A flat servo lead of three 1.3 mm cores, 3.9 mm wide, leaves a case through its end wall. The notch there is 5.6 mm wide in a wall 1.1 mm thick, and runs from the bottom cover's rim up to 3.8 mm above it. The lead's axis is 2.3 mm above the rim. Behind the rim, which is also 1.1 mm thick, the cover's floor lies 0.9 mm lower. Inside, the circuit board begins 2.1 mm from the wall's outer face with its top 0.4 mm above the rim; this end of the board has to be held down. A 20 N tug on the lead should not reach the solder joints, and the lead must not kink at the wall. Outside there is 8 mm of room. Use is dry, at 0 to 40 °C, and 50,000 are needed a year.

The piece has to grip, seal the notch loosely and bend with the lead, so it is moulded in NBR, with a blade that forms the 3.9 × 1.3 mm slot for the cores.

The neck is 4.2 mm high in a 3.8 mm notch. Closing the cover squeezes it by 0.4 mm onto the lead. A flange 7.8 mm wide and 5.8 mm high hooks behind both the wall and the cover's rim, so a tug pulls on the case. But the neck's grip alone is too weak to hold the cores: 0.4 mm on 2.9 mm of rubber is 14 %, which in NBR of 5.5 MPa gives 0.76 MPa, or 3.3 N on each side of the 3.9 × 1.1 mm of lead in the neck. Even at a friction coefficient of 1 that holds only 7 N of the 20 N, and the rest would reach the solder joints. So the cores are also glued into the slot with cyanoacrylate, over the 2.7 mm from its inner end. The round cores lie close to the slot on some 20 mm² there, so at 20 N the glue bears 1 MPa. It is put on the cores once they are soldered, and the relief is slid inward over it, so that the sleeve beyond stays free to bend. How much the cores slip at 20 N has to be tested.

Two toes reach inward from this flange onto the board. They are 0.2 mm too long, and that squeeze holds the board's end down. Outside, a 6.6 mm wide flange overlaps the notch at its sides and top, and the sleeve tapers to 5 × 2.5 mm at 5.4 mm from the wall, so that it bends more easily toward its tip.

The model, in CadQuery:

```python
"""Strain relief."""

import cadquery as cq

WALL = 1.1
SLEEVE_BOTTOM = 1.8
PROFILE_RADIUS = 0.4
BOARD_Z = 1.4
BOARD_THICK = 0.8
BOARD_TOP = BOARD_Z + BOARD_THICK
CORE_D = 1.3
LEAD_Z = 4.1
RELIEF_LENGTH = 5.4
RELIEF_ROOT = (5.8, 3.6)
RELIEF_TIP = (5, 2.5)
RELIEF_FLANGE = (6.6, 4.2, 0.8)
RELIEF_INNER = (7.8, 1, 6.8)  # width, bottom and top of the inner flange, which hooks behind the bottom cover's rim
RELIEF_TOE = (1.1, 1.1)  # length and width of the two toes that stand on the board
TOE_SQUEEZE = 0.2
RELIEF_SQUEEZE = 0.4  # the bottom cover presses the neck onto the lead
NOTCH_WIDTH = 5.6
NOTCH_TOP = 5.6


def rounded_rectangle(width, height):
    return cq.Sketch().rect(width, height).vertices().fillet(PROFILE_RADIUS)


def ribbon_slot():
    """The way of the three cores through the strain relief, across x."""
    return cq.Workplane("YZ").slot2D(3 * CORE_D, CORE_D).extrude(RELIEF_LENGTH, both=True)


def make_strain_relief():
    """Origin on the lead's axis, in the outer face of the case."""
    width, height, thick = RELIEF_FLANGE
    span, bottom, top = RELIEF_INNER
    sleeve = (
        cq.Workplane("YZ", origin=(-RELIEF_LENGTH, 0, 0))
        .placeSketch(
            rounded_rectangle(*RELIEF_TIP),
            rounded_rectangle(*RELIEF_ROOT).moved(cq.Location(cq.Vector(0, 0, RELIEF_LENGTH - thick))),
        )
        .loft()
    )
    outer_flange = (
        cq.Workplane("YZ", origin=(-thick, 0, 0))
        .placeSketch(rounded_rectangle(width, height))
        .extrude(thick)
    )
    # the inner flange, and its two toes that hold the board's end down
    inner_flange = (
        cq.Workplane("YZ", origin=(WALL, 0, (bottom + top) / 2 - LEAD_Z))
        .placeSketch(rounded_rectangle(span, top - bottom))
        .extrude(thick)
    )
    toe_bottom = BOARD_TOP - TOE_SQUEEZE
    toes = (
        cq.Workplane("YZ", origin=(WALL + thick, 0, (toe_bottom + NOTCH_TOP) / 2 - LEAD_Z))
        .pushPoints([(side * (span - RELIEF_TOE[1]) / 2, 0) for side in (-1, 1)])
        .rect(RELIEF_TOE[1], NOTCH_TOP - toe_bottom)
        .extrude(RELIEF_TOE[0])
    )
    # the neck, which is squeezed in the notch
    neck = cq.Workplane("XY", origin=(0, 0, SLEEVE_BOTTOM - RELIEF_SQUEEZE / 2 - LEAD_Z)).box(
        WALL, NOTCH_WIDTH, NOTCH_TOP + RELIEF_SQUEEZE - SLEEVE_BOTTOM, centered=(False, True, False)
    )
    # the cores are glued into their slot within the neck and both flanges, not in the sleeve
    return sleeve.union(outer_flange).union(neck).union(inner_flange).union(toes).cut(ribbon_slot())


result = make_strain_relief()
```
